Inside a bench pump, an upright plate separates the mains supply from the motor side and carries the electronics. Heights are from the chassis floor, x from the centreline, depth from the plate's rear face.

Requirements:
- Stand on two M4 studs at x ±52, 20 mm forward.
- Rear: power supply 99 x 82 x 30 mm, 230 g, centred 66 up; M3 threads at x ±37, 35 and 97 up. Screws may enter no deeper than 2 mm.
- Front: driver board 96 x 64 mm on 8 mm standoffs with 4.2 mm shanks, at x ±43.5, 46.5 and 101.5 up.
- Pass two cable bundles through grommets for 16 mm holes in 1.5 mm sheet, with flanges 21 mm across and 2 mm thick, at x ±34, 15.5 up.
- Be earthed through the chassis.
- Floor 152 mm wide; case roof 140 mm above it.
- 3,000 a year.

The load is only the supply's 2.3 N and a board, so a plain angle of thin sheet is enough. I use galvanised steel, laser cut and bent once. At this volume a press die would not pay for so simple an outline.

Thickness is 1.5 mm because the grommets need it, and it suits the supply as well. An M3 x 6 screw with a 0.8 mm lock washer, and a 2 mm spacer behind the wall, then enters 6 - 0.8 - 1.5 - 2 = 1.7 mm. In 1 mm sheet the same screw would enter 2.2 mm, past the limit.

The wall is 124 x 114 mm, large enough to back both units. The foot runs 28 mm forward, with 4.5 mm holes over the studs, so the loaded plate drops on from above. The steel foot clamped to the chassis also makes the earth path.

The supply's two upper screws lie behind the board, so the supply is fitted first and the board comes off before it. The standoffs are pressed into plain holes.

The supply stands on four 2 mm steel spacers, one round each screw, because of the grommets. Their flanges reach 15.5 + 10.5 = 26 mm up, and its lower edge is at 66 - 41 = 25 mm, so without spacers it would sit on 1 mm of rubber rim. The spacers are as thick as the flanges, so steel carries the supply and not rubber, and its far side comes 32 mm behind the wall. They must not be left out: without them the screws could enter 6 - 0.8 - 1.5 = 3.7 mm, far past the limit. To fit them, the supply is laid with its threads up and a spacer on each, and the plate is lowered onto it.

CAD program (build123d, mm):

```python
"""Partition."""

from build123d import *

CUT = Mode.SUBTRACT
M3_CLEAR, M4_CLEAR = 3.4, 4.5


def pair(x, *rest):
    return [(-x, *rest), (x, *rest)]


SHEET = 1.5
PLATE_W, PLATE_H, PLATE_FOOT = 124, 114, 28  # the wall's width and height, and the foot's depth
PLATE_STUDS = pair(52, 20)
SUPPLY_AT = (0, 66)
SUPPLY_HOLES = pair(37, -31) + pair(37, 31)  # the supply stands on 2 mm spacers, clear of the grommets' flanges
GROMMETS, GROMMET_HOLE = pair(34, 15.5), 16
DRIVER_AT = (0, 74)
DRIVER_HOLES = pair(43.5, -27.5) + pair(43.5, 27.5)
NUT_SHANK = {3: 4.2, 4: 5.4}


def outline(corners):
    """A face from corners (x, y) or (x, y, radius)."""
    face = Face(Wire.make_polygon([c[:2] for c in corners]))
    for x, y, r in (c for c in corners if len(c) > 2):
        face = face.fillet_2d(r, [face.vertices().sort_by_distance((x, y))[0]])
    return face if face.normal_at().Z > 0 else -face


def circles(places, d):
    return [Face(Wire.make_circle(d / 2)).moved(Location(place)) for place in places]


def angle_plate(width, height, foot, wall_holes, foot_holes, t=SHEET):
    """A sheet that stands in XY on a foot along z. The foot's holes are sketched as x and z."""
    with BuildPart() as plate:
        with BuildSketch(Plane.YZ):
            add(outline([(0, 0, 2 * t), (height, 0), (height, t), (t, t, t), (t, foot), (0, foot)]))
        extrude(amount=width / 2, both=True)
        fillet([e for e in plate.edges() if abs(e.length - t) < 1e-6], 4)
        extrude(wall_holes, t, (0, 0, 1), mode=CUT)
        extrude(Plane.XZ * foot_holes, t, (0, 1, 0), mode=CUT)
    return plate.part


with BuildSketch() as wall:
    with Locations(SUPPLY_AT):
        add(circles(SUPPLY_HOLES, M3_CLEAR))
    with Locations(DRIVER_AT):
        add(circles(DRIVER_HOLES, NUT_SHANK[3]))
    add(circles(GROMMETS, GROMMET_HOLE))

result = angle_plate(PLATE_W, PLATE_H, PLATE_FOOT, wall.sketch, Sketch(circles(PLATE_STUDS, M4_CLEAR)))
```
